The hydraulic cylinder that lifts a saw's bow stands on a cross pin. The foot eye is the cylinder's lower end, round that pin.

- Pin: 20 mm in diameter, in a bronze bush of 23 mm outside diameter and 30 mm length, which the eye must hold fast.
- Lugs: one on each side, 31 mm apart.
- Cylinder: its end cap has the full 62 mm diameter from 40 mm above the pin's axis. Below that it narrows to a 28 mm nose, bevelled to 18 mm at its tip for the weld, which is made to meet the eye.
- Carrier: a flat face 40 mm below the pin's axis.
- Load: always a push, at most 55 bar on a 50 mm piston, 5.5 x 1,963 = 10.8 kN.
- Motion: the cylinder swings slowly through 28° in each lift.
- Surroundings: oil, cutting fluid, some chips.
- Yearly number: 150.

Since the cylinder only pushes, the load passes from its nose through the eye's upper wall into the bush. A plain ring does this, turned from S355 bar and welded to the cap.

It is 44 mm in diameter, which leaves a wall of 10.5 mm round the bush. A ring of that size stays 18 mm clear of the carrier and well below the cap's full diameter, so the weld can be reached all round the nose.

The ring is 30 mm wide, as long as the bush, so the whole bush is backed. Its pressure is 10,800 / (20 x 30) = 18 N/mm². Between the lugs 0.5 mm is left on each side.

The bore is 22.96 mm. It is turned undersize and finished once the ring is welded to the cap, because the weld can pull it out of round by more than the press fit allows. The bush presses in by 0.04 mm and doesn't turn with the pin. A 0.5 mm chamfer at each end of the bore leads it in; the outer edges have 1 mm.

The part in CadQuery (millimetres):

```python
"""Foot eye. The pin's axis is z here, and the ring's end faces are at z = 0 and 30."""

import cadquery as cq

EYE_W = 30
EYE_R = 22
EYE_BUSH_D = 23
BUSH_PRESS = 0.04

eye = (
    cq.Workplane("XY")
    .circle(EYE_R)
    .extrude(EYE_W)
    .edges("%CIRCLE")
    .chamfer(1)
    .faces(">Z")
    .workplane()
    .hole(EYE_BUSH_D - BUSH_PRESS)
    .edges(cq.selectors.RadiusNthSelector(0))
    .chamfer(0.5)
)

result = eye
```
